At the left rear corner of a pool robot, with left as seen from its front, a gap of 6 mm remains between an ear of the hull, whose top is 78 mm above the floor, and the underside of the outer body at 84 mm; this piece fills it, carries the clamping force and shows the brand's yellow in sun and chlorinated water. A 3.5 mm screw passes upwards through it, 82.5 mm left of the middle and 43 mm behind the rear axle, into the body, whose floor is 2 mm thick and has a locating hole of 2.92 mm at 66 mm left and 47.5 mm behind. The body's corner ends within 90 mm of the middle and 62 mm behind the axle, and the piece must stay on the body while that is lowered onto the hull. One per robot makes 30,000 a year.

Sun and a lasting colour call for ASA, coloured through and injection moulded.

The piece is a spacer with a visible edge. A flat plate, 3 mm thick, lies against the body's underside and follows its corner, 29 mm across. Only round the screw does it need the full 6 mm, so a boss goes down from the plate to the hull's ear. The boss is 6.6 mm across at its end, with a hole of 3.9 mm for the 3.5 mm screw. The clamping force runs straight through it and does not bend the plate.

A single screw would let the trim turn. A 3 mm peg, 2 mm long, presses into the body's 2.92 mm hole; it fixes the angle and holds the trim on the body until the screw is in. Plate, boss and peg all lie in one draw direction, so the mould needs no slides for them.

CAD program (OpenSCAD, mm):

```openscad
// Left trim.

$fn = 96;

THIN = 2;
DRAFT = 1;
FINE_DRAFT = 0.6;
BIG_CLEAR = 3.9;
RIM_Z = 78;
CORNER_SCREW = [82.5, 43];
TRIM_LINE = [
    [58, 50], [61.3, 54.8], [67.5, 59], [75, 56.2], [81, 53], [84, 48.2],
    [87, 45], [87, 39.6], [76, 39.6], [72, 43], [58, 43]
];
TRIM_PEG = [66, 47.5];
FLOOR_Z = 84;

TRIM_THICKNESS = 3;
CORNER_RADIUS = 0.8;
BOSS_D = 6.6;
PEG_D = 3;
eps = 0.01;

function lean(depth, angle = DRAFT) = depth * tan(angle);

// A closed polygon with every corner rounded, inner and outer.
module outline(points, radius) {
    offset(r = -radius)
        offset(r = 2 * radius)
            offset(delta = -radius)
                polygon(points);
}

// Drafted boss that hangs down from the origin, d across at the tip.
module hanging_post(d, height, draft = DRAFT) {
    translate([0, 0, -height])
        cylinder(h = height, r1 = d / 2, r2 = d / 2 + lean(height, draft));
}

// Drafted through hole that rises from the origin, d across at the far end.
module bore(d, depth, draft) {
    translate([0, 0, -eps])
        cylinder(h = depth + 2 * eps,
                 r1 = d / 2 + lean(depth + eps, draft),
                 r2 = d / 2 - lean(eps, draft));
}

// The yellow corner piece between hull and body; the corner screw runs through it.
module right_trim() {
    difference() {
        union() {
            translate([0, 0, FLOOR_Z - TRIM_THICKNESS])
                linear_extrude(height = TRIM_THICKNESS)
                    outline(TRIM_LINE, CORNER_RADIUS);
            translate([CORNER_SCREW[0], CORNER_SCREW[1], FLOOR_Z - 1])
                hanging_post(BOSS_D, FLOOR_Z - 1 - RIM_Z);
        }
        translate([CORNER_SCREW[0], CORNER_SCREW[1], RIM_Z])
            bore(BIG_CLEAR, FLOOR_Z - RIM_Z, FINE_DRAFT);
    }
    translate([TRIM_PEG[0], TRIM_PEG[1], FLOOR_Z - eps])
        cylinder(h = THIN + eps, d = PEG_D);
}

mirror([1, 0, 0])
    right_trim();
```
